Fifty-eight flat tines stick out forward from a 3320 mm long box beam to carry cut sheet, and this part holds them up and apart at the beam's front edge. Each tine is 8 mm thick and 105 mm tall there, with its lower edge 15 mm above the beam. From the beam's middle they stand at 50 mm pitch out to 1550 mm on both sides, but none at 0, 700 or 1400 mm. A holder 116 mm further back keeps their heels down. A 12 mm rod through all the tines, above the beam's centre line, keeps them from sliding out. The part's back face is 53 mm in front of the beam's centre line, and the beam's top is flat to 63 mm. Each tine presses down with about 1.5 kN. Tines get damaged by slag and must be replaceable from the front. Sixty a year.

Ten millimetres of flat remain on the beam, so the comb is a 10 mm plate standing on edge, welded along its foot. It is 3240 mm long and 50 mm high.

Its 58 slots are 8.4 mm wide, which lets a tine slide in but hardly lean. They start 15 mm above the beam and are open at the top, because the tine is much taller than the comb; a bent tine can then be drawn out forward, once the rod is pulled. The solid strip of 15 mm below the slots carries the load: 1.5 kN on 8 × 10 mm is 19 MPa.

S235 is ample. A laser cuts the outline and all slots in one setting, so the pitch comes from the machine and not from measuring each tine at welding.

The part in FreeCAD (millimetres):

```python
"""Front comb, drawn lying flat.

x runs along the beam from its middle, y up from the beam's top, and z back from the comb's front face, which stands 63 in front of the beam's centre line.
"""

import FreeCAD as App
import Part
from FreeCAD import Vector

SIDES = (-1, 1)
TINE_T = 8
TINE_PITCH = 50
TINE_COUNT = 31
TINE_GAP_EVERY = 14
TINE_XS = [s * k * TINE_PITCH for s in SIDES for k in range(1, TINE_COUNT + 1) if k % TINE_GAP_EVERY]
COMB_T = 10
COMB_HALF = 1620
COMB_SILL = 15
FRONT_COMB_H = 50
SLOT_PLAY = 0.4
height = FRONT_COMB_H
slot_h = FRONT_COMB_H

slot_w = TINE_T + SLOT_PLAY
comb = Part.makeBox(2 * COMB_HALF, height, COMB_T, Vector(-COMB_HALF, 0, 0))
slots = [Part.makeBox(slot_w, slot_h, COMB_T, Vector(x - slot_w / 2, COMB_SILL, 0)) for x in TINE_XS]

result = comb.cut(slots)
Part.show(result)
```
